- Drives the tube shaft that bends a robot's wrist. One per robot, 200 robots a year.
- Datum: the front face of its teeth, z to the rear.
- Tube shaft: 30 mm, with an 8 x 7 x 18 key; circlips on the shaft bear at z -9 and z 10.
- Pinion: 27 teeth, module 1.5, 20 deg, from z -1 to 11, centre distance 64.5 mm.
- In front turns another wheel at its own speed. Its rear face is at z -6, its bore is 46 mm and open to z -12, and six M4 screw heads, 7 mm across, stand 4 mm high on a 58 mm circle.
- Behind, a third wheel begins at z 14.5.
- Peak torque 9.4 N m, up to about 1,400 rpm, in grease.

59 teeth follow from the centre distance: 2 x 64.5 / 1.5 - 27. They are 10 mm wide, 1 mm inside the pinion at each end, so the mesh stays full if the shaft sits slightly off.

Ten millimetres is a short seat on a 30 mm shaft. A hub carries the bore forward to the front circlip, 19 mm in all. The hub is 44 mm across: it runs 3.5 mm inside the ring of screw heads, and its last 3 mm enter the other wheel's bore with 1 mm all round.

The key sees 9.4 / 0.015 = 630 N on a flank of about 3 x 10 mm, or 21 MPa. The circlips hold the wheel along the shaft, so it needs no screws.

It is turned and hobbed from 16MnCr5, hardened for wear against a smaller pinion, and ground.

CAD program (FreeCAD, mm):

```python
"""Tube wheel."""

import math
import FreeCAD as App
import Part
from FreeCAD import Vector

LEAD = 0.5  # lead-in chamfer
BACKLASH = 0.15
MODULE_W = 1.5
WHEEL_W = {4: 64, 5: 59, 6: 53}  # stepped, so that each pinion passes clear of the wheels behind its own
WHEEL_W_FACE, WHEEL_HUB = 10, {5: 9, 6: 7}
WHEEL_4_PILOT = 46
TUBE_D = 30
KEY_T = (8, 7, 18)
HUB_KEYWAY = {4: 1.8, 5: 2.3, 6: 2.8, 8: 3.3, 10: 3.3}


def turned(profile):
    """A profile (radius, level) revolved about the z axis."""
    points = [Vector(r, 0, z) for r, z in profile]
    face = Part.Face(Part.makePolygon(points + points[:1]))
    return face.revolve(Vector(0, 0, 0), Vector(0, 0, 1), 360)


def keyway(d, key, start, end):
    """The keyway in a hub, DIN 6885."""
    return Part.makeBox(d / 2 + HUB_KEYWAY[key[0]], key[0], end - start, Vector(0, -key[0] / 2, start))


def flank(module, teeth, backlash, past=0.0):
    """One side of a tooth gap on +x as (radius, angle), root to tip: a 20 degree involute over a root fillet."""
    pitch, alpha = module * teeth / 2, math.radians(20)
    base, root, tip = pitch * math.cos(alpha), pitch - 1.25 * module, pitch + module + past

    def involute(r):
        a = math.acos(min(base / r, 1))
        return math.tan(a) - a

    def half(r):
        return (math.pi * module + backlash) / (4 * pitch) - involute(pitch) + involute(r)

    low = root + 0.4 * module
    fillet_points = [(root, half(low) - 0.33 * module / root), (root + 0.11 * module, half(low) - 0.13 * module / root)]
    return fillet_points + [(r, half(r)) for r in (low + (tip - low) * k / 4 for k in range(5))]


def spline(points):
    curve = Part.BSplineCurve()
    curve.interpolate(points)
    return curve.toShape()


def gap(module, teeth, backlash):
    """The outline of a tooth gap on +x, running out past the tips."""
    side = flank(module, teeth, backlash, 0.15 * module)
    left, right = ([Vector(r * math.cos(a), way * r * math.sin(a), 0) for r, a in side] for way in (1, -1))
    return Part.Face(Part.Wire([
        spline(left),
        Part.LineSegment(left[-1], right[-1]).toShape(),
        spline(right),
        Part.LineSegment(right[0], left[0]).toShape(),
    ]))


def tip(module, teeth):
    return module * (teeth + 2)


teeth = WHEEL_W[5]
start, top = -WHEEL_HUB[5], WHEEL_W_FACE
hub_r, tip_r, bore_r = (WHEEL_4_PILOT - 2) / 2, tip(MODULE_W, teeth) / 2, TUBE_D / 2

wheel = turned([
    (hub_r - LEAD, start),
    (hub_r, start + LEAD),
    (hub_r, 0),
    (tip_r - LEAD, 0),
    (tip_r, LEAD),
    (tip_r, top - LEAD),
    (tip_r - LEAD, top),
    (bore_r + LEAD, top),
    (bore_r, top - LEAD),
    (bore_r, start + LEAD),
    (bore_r + LEAD, start),
])

one = gap(MODULE_W, teeth, BACKLASH).extrude(Vector(0, 0, top))
wheel = wheel.cut([one.rotated(Vector(0, 0, 0), Vector(0, 0, 1), 360 * k / teeth) for k in range(teeth)])
wheel = wheel.cut(keyway(TUBE_D, KEY_T, start, top))

result = wheel
Part.show(result)
```
